A robot arm stands on a heavy plate inside a cabinet and comes up through the cabinet's roof. The roof covers the plate without carrying the arm.

Origin: the arm's axis, on the plate's upper face; x forward, y to the left.

- Arm foot: 160 mm across. It mustn't touch the roof, which is fitted with a welded hood that can land 1.5 mm off.
- Cabinet: x = -239 to +156, and 700 mm wide over its side walls.
- The side walls end 22 mm below the origin. Backing strips behind them rise 3 mm higher, their outer faces 696 mm apart.
- Panel fittings: antenna, M22, at (-209, 0); sounder, M22, at (-191, -200); conduit gland, M32, at (-106, 162).
- People brush past the side edges.
- Dry indoor air; 60 a year.

The plate underneath supports the middle, so the roof needs only to hold its shape: 2 mm S235, laser cut flat with all its holes, then formed. Steel lets it be welded to the hood.

Both side edges are rolled down to an outer radius of 20 mm, which leaves no sharp edge at the sides. The sides end 22 mm below the plate's face, level with the walls' tops, and fit over the backing strips, 696 mm apart. The piece is 395 mm long and 700 mm wide.

The arm's hole is 164 mm across. That leaves 2 mm all round the foot, more than the 1.5 mm the hood may be out, so the arm's loads stay in the plate.

The antenna and sounder get 22.3 mm holes and the gland one of 32.5 mm, each just over its thread. The ends stay open; other sheets close them, which avoids folded corners.

The model, in CadQuery:

```python
"""Cabinet roof. Its top lies on z = 0, 2 above the plate's upper face, and the arm's axis is at x = -356."""

import cadquery as cq

WIDTH = 700
DECK = 290  # from the floor to the lower edge of the cabinet's walls
SKIN = 2
PANEL_HOLE = 22.3
INNER_X = 222
OUTER_X = 490
CABINET_X, ROOF, ROOF_R, EAVES = (-595, -200), DECK + 580, 20, DECK + 556
FRAME_X = -(INNER_X + OUTER_X) / 2
ANTENNA_AT, SOUNDER_AT, GLAND_AT, GLAND_HOLE = (-565, 0), (-547, -200), (-462, 162), 32.5
ARM_X = FRAME_X
FOOT_GAP = 2
LARGE_D = 160


def rounded(width, height, radius):
    """A block over the cabinet's length, standing on the eaves, with its two upper long edges rounded."""
    return (
        cq.Workplane("XY", origin=(CABINET_X[0], 0, EAVES - ROOF))
        .box(CABINET_X[1] - CABINET_X[0], width, height, centered=(False, True, False))
        .edges("|X and >Z")
        .fillet(radius)
    )


roof = rounded(WIDTH, ROOF - EAVES, ROOF_R).cut(
    rounded(WIDTH - 2 * SKIN, ROOF - EAVES - SKIN, ROOF_R - SKIN)
)
for at, d in (((ARM_X, 0), LARGE_D + 2 * FOOT_GAP), (ANTENNA_AT, PANEL_HOLE), (SOUNDER_AT, PANEL_HOLE), (GLAND_AT, GLAND_HOLE)):
    roof = roof.cut(cq.Workplane("XY").center(*at).circle(d / 2).extrude(-SKIN))

result = roof
```
